The door of a pizza oven hangs from two hooks, without hinge or latch, and is lifted off by hand. Design the hook.

Datum: the lower edge of a slot in the body's front frame, at the frame's outer face.
- The slot is 16 mm wide and 8 mm high, in 0.8 mm sheet. Behind it there is 7 mm of free height below the slot's lower edge, and 11 mm of depth.
- The door's inner face hangs 7.3 mm in front of the frame. The hook is fixed to it for good, and nothing may show outside.
- The door weighs 6.5 N and its grip pulls the top outwards. The hooks must hold it close, stop it from being pushed in, and let it go after a lift of 5 to 10 mm.
- The door gets hot, and the hook must not rust.
- Two per oven, 100,000 a year.

Gravity can do the latching if the hook slopes. From a pad on the door a flat shelf runs through the slot and rests on its lower edge. Just behind the frame it bends down at 50 degrees into a tongue. As the door drops, the slope draws it in, and the weight of the grip can't tip it out.

The tongue's tip lies 5.9 mm below the shelf, so a lift of about 6 mm frees it, and it stays within the 7 mm behind the frame. It is 14 mm wide, 1 mm clear of the slot on each side.

The rest of the hook is 28 mm wide. Where it narrows, it forms two shoulders that can't enter the slot. They stand 0.4 mm off the frame and stop the door when it is pushed in.

The pad, 28 mm wide and 18 mm high, gives room for spot welds, which need no screws through the door. They can still dent and tint its thin sheet, so a broad, flat electrode must bear on the outside, and the door is brushed after welding. The material is 1.2 mm stainless 430, which needs no paint in a sliding joint. A progressive die makes it, and tumbling takes off the burrs.

The model, in CadQuery:

```python
"""Door hook.

The origin is on the door's inner face, level with the slot's lower edge: 7.3 mm in front of the brief's datum.
y points into the oven, z up.
"""

from math import cos, radians, sin, tan
import cadquery as cq

SKIN = 0.8
STOUT = 1.2
DOOR_DEPTH = 8
HOOK_W = 28
HOOK_PAD = 18
HOOK_PLAY = 0.3
TONGUE_W = 14
TONGUE_L = 8
TONGUE_SLOPE = 50
TONGUE_KNEE = 9

SLOPE = cq.Vector(0, -cos(radians(TONGUE_SLOPE)), sin(radians(TONGUE_SLOPE)))  # the door lifts off this way
TIP_Y = TONGUE_KNEE - TONGUE_L * SLOPE.y
TIP_Z = STOUT / 2 - TONGUE_L * SLOPE.z
BEND_IN = STOUT
BEND_OUT = 2 * STOUT
BEND_Z = STOUT - BEND_OUT  # both folds have their centres at this height
BEND_Y = TONGUE_KNEE - (BEND_IN + STOUT / 2) * tan(radians(TONGUE_SLOPE / 2))
HOOK_SHOULDER = DOOR_DEPTH - SKIN - HOOK_PLAY

# The tongue drops behind the frame and draws the door in; the flat rests in the slot, the shoulders stop it inward
hook = (
    cq.Workplane("YZ")
    .moveTo(0, -HOOK_PAD)
    .lineTo(0, BEND_Z)
    .tangentArcPoint((BEND_OUT, STOUT), relative=False)
    .lineTo(BEND_Y, STOUT)
    .tangentArcPoint((BEND_Y + BEND_OUT * SLOPE.z, BEND_Z - BEND_OUT * SLOPE.y), relative=False)
    .lineTo(TIP_Y + STOUT / 2 * SLOPE.z, TIP_Z - STOUT / 2 * SLOPE.y)
    .lineTo(TIP_Y - STOUT / 2 * SLOPE.z, TIP_Z + STOUT / 2 * SLOPE.y)
    .lineTo(BEND_Y + BEND_IN * SLOPE.z, BEND_Z - BEND_IN * SLOPE.y)
    .tangentArcPoint((BEND_Y, 0), relative=False)
    .lineTo(BEND_OUT, 0)
    .tangentArcPoint((STOUT, BEND_Z), relative=False)
    .lineTo(STOUT, -HOOK_PAD)
    .close()
    .extrude(HOOK_W / 2, both=True)
)
shoulders = (
    cq.Workplane("XY")
    .pushPoints([(side * (HOOK_W + TONGUE_W) / 2, HOOK_SHOULDER) for side in (1, -1)])
    .box(HOOK_W, HOOK_W, HOOK_W, centered=(True, False, True))
)

result = hook.cut(shoulders)
```
